A servo motor's stator core is stacked from sheets to a length of 35 mm. This sheet forms the twelve teeth and the bore. Sizes are from the shaft's axis.

- Inside it turns a ten-pole rotor, 45.0 mm across, at 3000 rpm; leave at least 0.4 mm a side.
- Finished coils slide onto the teeth from outside. Their lined opening is 6.5 mm wide, and they lie between 24.25 and 32.45 mm from the axis.
- A separate yoke is then pressed over the teeth. It has twelve pockets, 30 degrees apart, 6.44 mm wide, with floors at 33.30 mm.
- End insulators locate by three pegs, 120 degrees apart and midway between teeth: 2.2 mm wide, from 23.65 to 24.65 mm.
- Each tooth carries 0.32 mWb, alternating at 250 Hz.
- About 3 million sheets a year.

The coils must go on from outside, so the teeth are joined at their inner ends and free at their outer ones. At 250 Hz eddy loss grows with the square of the thickness, and 0.35 mm sheet has half that of 0.5 mm. I take M270-35A, stamped in a progressive die and phosphated to insulate the sheets.

Teeth 6.4 mm wide pass through the coils with 0.05 mm a side and run at 0.32 mWb / (6.4 × 35 mm²) = 1.43 T. They reach 33.32 mm, 0.02 mm more than the yoke's pockets, so they seat without a gap.

The bore is 46 mm, for an air gap of 0.5 mm. Between the teeth only a bridge of 0.55 mm remains. It holds the ring together, and saturates before it leaks much flux. The notches behind the bridges are 2.4 mm wide, which gives the insulators' pegs 0.1 mm a side. Tooth roots have a radius of 0.5 mm and tooth ends 0.25 mm.

The model, in CadQuery:

```python
"""Stator lamination."""

import math

import cadquery as cq

STATOR_SHEET = 0.35
STATOR_BORE = 46
SLOTS, TOOTH_W, SLOT_TOP, SLOT_BOTTOM, SLOT_R = 12, 6.4, 24.2, 32.5, 0.5
BRIDGE_W, BRIDGE_T = 2.4, 0.55  # bridges join the tooth tips and shut each slot against the rotor
TOOTH_KEY = 0.8
TOOTH_FIT = 0.02
HALF_PITCH = 180 / SLOTS
PUNCH_R = 0.25


def star_plate(bore, reach):
    """A ring of tooth tips, with twelve teeth that point outward."""
    tooth_l = reach - bore / 2
    teeth = (
        cq.Workplane("XY")
        .polarArray(reach - tooth_l / 2, HALF_PITCH, 360, SLOTS)
        .rect(tooth_l, TOOTH_W)
        .extrude(STATOR_SHEET)
    )
    star = (
        cq.Workplane("XY")
        .polygon(SLOTS, 2 * SLOT_TOP / math.cos(math.radians(HALF_PITCH)))
        .extrude(STATOR_SHEET)
        .union(teeth)
    )
    star = star.edges("|Z").sort(lambda e: e.Center().Length)[-2 * SLOTS:].fillet(PUNCH_R)
    star = star.edges("|Z").sort(lambda e: e.Center().Length)[:2 * SLOTS].fillet(SLOT_R)
    return star.cut(cq.Workplane("XY").circle(bore / 2).extrude(STATOR_SHEET))


slot_mouths = (
    cq.Workplane("XY")
    .polarArray(STATOR_BORE / 2 + BRIDGE_T + BRIDGE_W / 2, 0, 360, SLOTS)
    .rect(BRIDGE_W, BRIDGE_W)
    .extrude(STATOR_SHEET)
    .edges("|Z")
    .fillet(PUNCH_R)
)

result = star_plate(STATOR_BORE, SLOT_BOTTOM + TOOTH_KEY + TOOTH_FIT).cut(slot_mouths)
```
